The fixed base of a six-axis welding arm. Datum: waist axis on the mounting face, x forward, in mm.

- Pedestal: four M16 on a 300 square; 10 mm pins at (120, ±120).
- Waist reducer's output: 110 diameter, facing down at height 150, with six M12 on an 80 circle, put in from below.
- Turret: a turning skirt of 290 bore, with its edge at height 178. A V-ring for a 274 shaft, 8 wide, seals inside it.
- Motor and encoder leads enter at the rear, x = -325, through a 232 × 116 plate (M5 on 214 × 98, centred at height 68). They need room to coil round the axis as the waist turns ±165°.
- Stop pin: M20 × 1.5 at (-176, 0), seated at height 135.
- Overturning 1.1 kN m; waist torque 1,029 N m peak.
- Spatter and dust. 60 a year.

The leads decide the shape. They need a ring of free space round the axis, yet the reducer must be held in the middle. So a hollow boss rises from the floor to the reducer, and a trough runs round it inside a drum 300 mm across. The boss's hollow lets the six M12 in from below; at 55 kN each they hold 1,980 N m by friction on an 80 mm circle.

A drum, boss, rear box and lugs in one piece ask for a casting. Sixty a year means sand, with two cores. Nothing lifts the foot's weight, so ductile iron is used for its stiffness. The drum's wall is about 10 mm.

Overturning is worst with the arm over a diagonal of the bolts, 0.424 m long: it puts 1,100 / 0.424 = 2.6 kN on one mounting bolt, which is little for an M16, and the lugs are 20 mm thick. The rim steps up inside the skirt, 287 then 274 mm across: a narrow gap stops spatter before the V-ring. Four drains in the trough lead out through grooves in the sole.

CAD program (CadQuery, mm):

```python
"""Foot."""

import math
import cadquery as cq

DOWEL = (10, 30)
FOOT_R, FOOT_H, FOOT_BOLTS, FOOT_LUG, FOOT_BOX = 150, 175, 300, 20, (-325, 254, 135)  # box: rear face, width, height
FOOT_BOSS_Z, FOOT_BOSS_T, FOOT_PINS = 150, 22, [(120, -120), (120, 120)]  # seat of the waist reducer, and dowels in the sole
FOOT_PLATE_Z = 68
FOOT_PLATE_SCREWS = (214, 98)
TROUGH_FLOOR, TROUGH_PCD, CLIP_LOOP = 11, 202, (20, 14)  # the harness lies in a trough round the foot's boss; a clip's loop from its screw
CLIP_ANGLES, CLIP_R = (135, 225), TROUGH_PCD / 2 + CLIP_LOOP[0]
BUFFER_M = 20
WAIST_BUFFER_X = -176
RIM_BORE = 260
RIM_STEPS = [(287, FOOT_H + 7), (274, FOOT_H + 17)]
DRAIN_GROOVE = (10, 3)
MARK = (2.5, 4)  # a pair of drilled dots meets at the zero of each axis
STOCK = 3
DRAFT = 1.2
BIG_CYCLO = (159, 130, 146, 110, 80, 12, 38)
CYCLO_PILOT = 5
CLEAR = {3: 3.4, 4: 4.5, 5: 5.5, 6: 6.6, 8: 9, 10: 11, 12: 13.5, 16: 18}


def sin(angle):
    return math.sin(math.radians(angle))


def cos(angle):
    return math.cos(math.radians(angle))


def top(z):
    return cq.Workplane("XY", origin=(0, 0, z))


def under(z):
    return cq.Workplane(cq.Plane((0, 0, z), (1, 0, 0), (0, 0, -1)))


def near(y, x=0, z=0):
    """A face that looks along -y; on it, points are (x, z)."""
    return cq.Workplane("XZ", origin=(x, y, z))


def back(x, y=0, z=0):
    return cq.Workplane(cq.Plane((x, y, z), (0, -1, 0), (-1, 0, 0)))


def ring(d, count, start=0):
    return [(d / 2 * cos(start + 360 * k / count), d / 2 * sin(start + 360 * k / count)) for k in range(count)]


def grid(a, b, x=0, y=0):
    return [(x + i * a / 2, y + j * b / 2) for i in (-1, 1) for j in (-1, 1)]


def turned(profile, x=0):
    """Revolves (radius, height) points about a vertical axis."""
    return cq.Workplane("XZ", origin=(x, 0, 0)).polyline(profile).close().revolve(360, (0, 0, 0), (0, 1, 0))


def belt_line(plane, circles):
    """The convex outline round circles (x, y, r), which are listed anticlockwise."""
    pairs = list(zip(circles, circles[1:] + circles[:1]))
    ways = [math.degrees(math.atan2(b[1] - a[1], b[0] - a[0]) - math.acos((a[2] - b[2]) / math.dist(a[:2], b[:2]))) for a, b in pairs]
    on = lambda c, angle: (c[0] + c[2] * cos(angle), c[1] + c[2] * sin(angle))
    line = plane.moveTo(*on(circles[0], ways[0]))
    for (_, b), way, next_way in zip(pairs, ways, ways[1:] + ways[:1]):
        line = line.lineTo(*on(b, way)).threePointArc(on(b, way + (next_way - way) % 360 / 2), on(b, next_way))
    return line.close()


PIN_FREE = DOWEL[0] + 0.01
CARRIER_SCREWS = ring(BIG_CYCLO[4], 6)
RIM_TOP = RIM_STEPS[1][1]
DRAINS = [((x, y), (x, math.copysign(FOOT_R, y))) for x, y in ring(TROUGH_PCD, 4, 45)]  # hole, and the end of its groove

rear, wide, high = FOOT_BOX

(seat, seat_top), (tongue, _) = [(d / 2 + STOCK, z + STOCK) for d, z in RIM_STEPS]
skin = turned([(0, -STOCK), (FOOT_R + 3, -STOCK), (FOOT_R - 1, FOOT_H + STOCK), (seat, seat_top), (tongue + 1, seat_top), (tongue, RIM_TOP + STOCK), (0, RIM_TOP + STOCK)])
for x, y in grid(FOOT_BOLTS, FOOT_BOLTS):
    skin = skin.union(belt_line(top(-STOCK), [(x, y, 21), (x * 0.55, y * 0.55, 50)]).extrude(FOOT_LUG + 2 * STOCK, taper=2))
skin = skin.union(
    cq.Workplane("XY", origin=((rear - 5 - 60) / 2, 0, -STOCK))
    .rect(5 - rear - 60, wide + 4)
    .extrude(high + STOCK, taper=DRAFT)
)
skin = skin.edges("|X").edges(">Z").fillet(10)

room = (
    turned([(74, TROUGH_FLOOR), (FOOT_R - 14, TROUGH_FLOOR), (FOOT_R - 8, 17), (FOOT_R - 10, FOOT_H - 14), (RIM_BORE / 2, FOOT_H + 2), (RIM_BORE / 2, RIM_TOP + STOCK), (0, RIM_TOP + STOCK),
            (0, FOOT_BOSS_Z - CYCLO_PILOT + 11), (64, FOOT_BOSS_Z - CYCLO_PILOT + 11), (68, 17)])
    .union(
        cq.Workplane("XY", origin=(rear + 12, 0, high / 2))
        .box(-rear - 88, wide - 20, high - 22, centered=(False, True, True))
        .edges("|X").fillet(8)
    )
    .union(
        cq.Workplane("XY", origin=(rear - 6, 0, FOOT_PLATE_Z))
        .box(20, 196, 80, centered=(False, True, True))
        .edges("|X").fillet(10)
    )
    .cut(turned([(0, high - 20), (16, high - 20), (20, high - 10), (0, high - 10)], WAIST_BUFFER_X))  # boss of the stop pin
)

# Under the boss, where the waist reducer's screws go in.
hollow = turned([(0, -STOCK), (58, -STOCK), (54, FOOT_BOSS_Z - FOOT_BOSS_T - 6), (50, FOOT_BOSS_Z - FOOT_BOSS_T - 2), (0, FOOT_BOSS_Z - FOOT_BOSS_T - 2)])

foot = skin.cut(room).cut(hollow)
foot = foot.intersect(cq.Workplane("XY", origin=(rear, 0, 0)).box(200 - rear, 400, RIM_TOP, centered=(False, True, False)))

(seat, seat_top), (tongue, _) = RIM_STEPS
foot = foot.cut(turned([(FOOT_R + 2, FOOT_H), (seat / 2, FOOT_H), (seat / 2, seat_top), (tongue / 2, seat_top), (tongue / 2, RIM_TOP), (FOOT_R + 2, RIM_TOP)]))

pilot_r, pilot_top = BIG_CYCLO[3] / 2, FOOT_BOSS_Z + CYCLO_PILOT - 1
foot = foot.copyWorkplane(top(FOOT_H)).pushPoints([(0, 0)]).hole(140, FOOT_H - FOOT_BOSS_Z - CYCLO_PILOT + 1)
foot = foot.cut(turned([(0, FOOT_BOSS_Z), (pilot_r, FOOT_BOSS_Z), (pilot_r, pilot_top - 0.5), (pilot_r + 0.5, pilot_top), (0, pilot_top)]))  # with a lead-in

foot = (
    foot
    .copyWorkplane(top(FOOT_BOSS_Z)).pushPoints(CARRIER_SCREWS).hole(CLEAR[12], FOOT_BOSS_T + 3)
    .copyWorkplane(under(FOOT_BOSS_Z - FOOT_BOSS_T - 3)).pushPoints(CARRIER_SCREWS).hole(21, 3)
    .copyWorkplane(top(FOOT_LUG + STOCK)).pushPoints(grid(FOOT_BOLTS, FOOT_BOLTS)).hole(34, STOCK)
    .copyWorkplane(top(FOOT_LUG)).pushPoints(grid(FOOT_BOLTS, FOOT_BOLTS)).hole(CLEAR[16], FOOT_LUG)
    .copyWorkplane(top(high)).pushPoints([(WAIST_BUFFER_X, 0)]).hole(BUFFER_M, 20)
    .copyWorkplane(back(rear, 0, FOOT_PLATE_Z)).pushPoints(grid(*FOOT_PLATE_SCREWS)).hole(5, 12)
    .copyWorkplane(top(TROUGH_FLOOR)).pushPoints([hole for hole, _ in DRAINS]).hole(8.5, TROUGH_FLOOR)  # drain the trough and the boss, and hold the casting on the mill
    .copyWorkplane(top(FOOT_BOSS_Z)).pushPoints(ring(36, 3, 30)).hole(8.5, FOOT_BOSS_T + 2)
)
for ends in DRAINS:
    foot = foot.cut(belt_line(top(0), [(*at, DRAIN_GROOVE[0] / 2) for at in ends]).extrude(DRAIN_GROOVE[1]))
foot = (
    foot
    .copyWorkplane(under(0)).pushPoints([(CLIP_R * cos(a), CLIP_R * sin(a)) for a in CLIP_ANGLES]).hole(5, TROUGH_FLOOR)
    .copyWorkplane(under(0)).pushPoints(FOOT_PINS).hole(PIN_FREE, 14)
    .copyWorkplane(near(-FOOT_R - 1, 0, FOOT_H - 6)).pushPoints([(0, 0)]).hole(*MARK)
)

result = foot
```
